- Right foot of a biped that stands on one leg; all its weight, 17 N, may come on the toe.
- Datum: the ankle's roll axis, running fore and aft, midway along its servo.
- The servo lies on its side: from 10 mm inboard to 30 mm outboard, 10 mm above and below the axis, 40.5 mm between front and rear faces. Usable M2 threads in each face: 27.5 mm outboard at axis height, and 20.5 mm outboard, 7 mm below.
- 20 mm discs turn outside both faces, 2.15 mm clear of them, on bosses 13 mm across.
- A fork over the discs, 51.1 mm wide inside, rolls with the leg. Its round ends reach 11.5 mm below the axis.
- The robot's midplane is 32 mm inboard; the other foot is beyond it.
- Grip pads 1 mm thick go underneath.
- Smooth tables; 1,000 a year.

To stand on one leg the foot must be wide, yet it has only 32 mm inboard. I make it 127 × 80 mm and move its middle 14 mm outboard, so the inner edge is 26 mm from the axis and 6 mm short of the midplane.

The floor's top lies 13 mm below the axis, which clears the fork's ends by 1.5 mm and keeps the ankle low. Two tabs, lanced from the floor and bent up, hold the servo by both faces with two screws each. They dip to 7.5 mm below the axis to pass under the bosses, and run behind the discs with 0.5 mm to spare.

With 17 N at the toe's tip, 42.6 mm beyond the tab's root, the 41 mm root sees 724 ÷ (41 × 1.5² ÷ 6) = 47 MPa. The tab itself is 44.9 mm from the toe's tip and only 21.2 mm wide beside the lower screw; it would see 96 MPa if it took the whole moment, about half of yield. So 1.5 mm 5052-H32 aluminium is enough. Upturned lips stiffen the long edges, and cut corners narrow toe and heel to 38 mm.

It is laser cut, bent on a brake and powder coated.

The model, in build123d:

```python
"""Right sole."""

from build123d import *

T = 1.5  # load-bearing sheet; every inside bend radius is one thickness
FIT = 0.15  # play between each tab and the servo's face; it takes the powder coat, and the screws spring the tabs shut
M2_CLEAR = 2.4
SERVO_H = 40.5
SERVO_FACE = SERVO_H / 2
HORN_D = 20
HORN_PCD = 14
HORN_HUB_D = 13
MOUNT_AT = 20.5  # centre of the case's own hole circle
CASE_IN = SERVO_FACE + FIT  # half the inside width of a bracket round a case
SOLE_L, SOLE_W, SOLE_OUT, SOLE_AHEAD = 127, 80, 14, 2.5  # the sole's middle lies outside and ahead of the ankle
SOLE_TOP, TOE_W, TOE_CUT = 13, 38, 9
SOLE_HOLE_D, SOLE_HOLES = 3, (60.5, 108)
LIP_H, LIP_DIP, LIP_DIP_L, LIP_RAMP = 7.5, 4, 34, 8
TAB_X, TAB_TOP, TAB_LOW, TAB_GAP = (-10.5, 30.5), 3.5, -7.5, 3
TAB_HOLES = [(MOUNT_AT + HORN_PCD / 2, 0), (MOUNT_AT, -HORN_PCD / 2)]


def fold(panel, a, b, angle, t):
    """Bends the sheet at the edge a-b of a panel (metal on the left, + toward the panel's normal); gives the plane of the flange, y pointing away from the bend."""
    start, end = panel.from_local_coords(a), panel.from_local_coords(b)
    along, up = (end - start).normalized(), panel.z_dir
    hinge = Axis(start + up * (2 * t if angle > 0 else -t), -along if angle > 0 else along)
    revolve(Face(Wire.make_polygon([start, end, end + up * t, start + up * t])), hinge, abs(angle))
    middle = hinge.position + ((start + end) / 2 - hinge.position).rotate(hinge, abs(angle))
    return Plane(middle, x_dir=-along, z_dir=up.rotate(hinge, abs(angle)))


def outline(*points):
    """A polygon through the points, whichever way round they are given."""
    area = sum(a[0] * b[1] - a[1] * b[0] for a, b in zip(points, points[1:] + points[:1]))
    return Face(Wire.make_polygon(points if area > 0 else points[::-1]))


def both_sides(points):
    return [*points, *[(-x, y) for x, y in reversed(points) if x]]


def corners_at(sketch, *points):
    return [v for v in sketch.vertices() if any(abs(v.X - x) + abs(v.Y - y) < 1e-3 for x, y in points)]


SOLE_MIDDLE = (SOLE_OUT, -SOLE_AHEAD)
SOLE_FLAT, LIP_L = SOLE_W / 2 - 2 * T, SOLE_L - 2 * TOE_CUT


def make_left_sole():
    under = Plane((*SOLE_MIDDLE, -SOLE_TOP - T))
    floor, root = Plane.XY.offset(-SOLE_TOP - T), CASE_IN + 2 * T
    with BuildPart() as sole:
        with BuildSketch(floor):
            with Locations(SOLE_MIDDLE):
                add(outline(*both_sides([(TOE_W / 2, -SOLE_L / 2), (SOLE_FLAT, -LIP_L / 2 - 1), (SOLE_FLAT, LIP_L / 2 + 1), (TOE_W / 2, SOLE_L / 2)])))
                with GridLocations(*SOLE_HOLES, 2, 2):
                    Circle(SOLE_HOLE_D / 2, mode=Mode.SUBTRACT)
            with Locations((sum(TAB_X) / 2, 0)):  # the window that the two tabs are lanced from
                Rectangle(TAB_X[1] - TAB_X[0], 2 * root, mode=Mode.SUBTRACT)
                with GridLocations(TAB_X[1] - TAB_X[0] + TAB_GAP, 0, 2, 1):
                    SlotCenterToCenter(2 * root, TAB_GAP, rotation=90, mode=Mode.SUBTRACT)
        extrude(amount=T)
        for side in (-1, 1):
            lip = fold(under, (side * SOLE_FLAT, -side * LIP_L / 2), (side * SOLE_FLAT, side * LIP_L / 2), 90, T)
            with BuildSketch(lip):
                add(outline(*both_sides([(LIP_L / 2, 0), (LIP_L / 2 - LIP_RAMP, LIP_H), (LIP_DIP_L / 2 + LIP_DIP, LIP_H), (LIP_DIP_L / 2, LIP_H - LIP_DIP)])))
            extrude(amount=T)
            fold(floor, (TAB_X[side < 0], side * root), (TAB_X[side > 0], side * root), 90, T)
            with BuildSketch(Plane.XZ.offset(side * (CASE_IN + T / 2))) as tab:
                tops = [(TAB_X[1], TAB_TOP), (HORN_D / 2 + 1, TAB_TOP), (HORN_D / 2 + 1, -2), (HORN_HUB_D / 2, TAB_LOW), (TAB_X[0], TAB_LOW)]
                add(outline((TAB_X[0], T - SOLE_TOP), (TAB_X[1], T - SOLE_TOP), *tops))
                fillet(corners_at(tab, *tops), 1)
                with Locations(*TAB_HOLES):
                    Circle(M2_CLEAR / 2, mode=Mode.SUBTRACT)
            extrude(amount=T / 2, both=True)
    return sole.part


with BuildPart() as sole:
    add(mirror(make_left_sole(), about=Plane.YZ, mode=Mode.PRIVATE))

result = sole.part
```
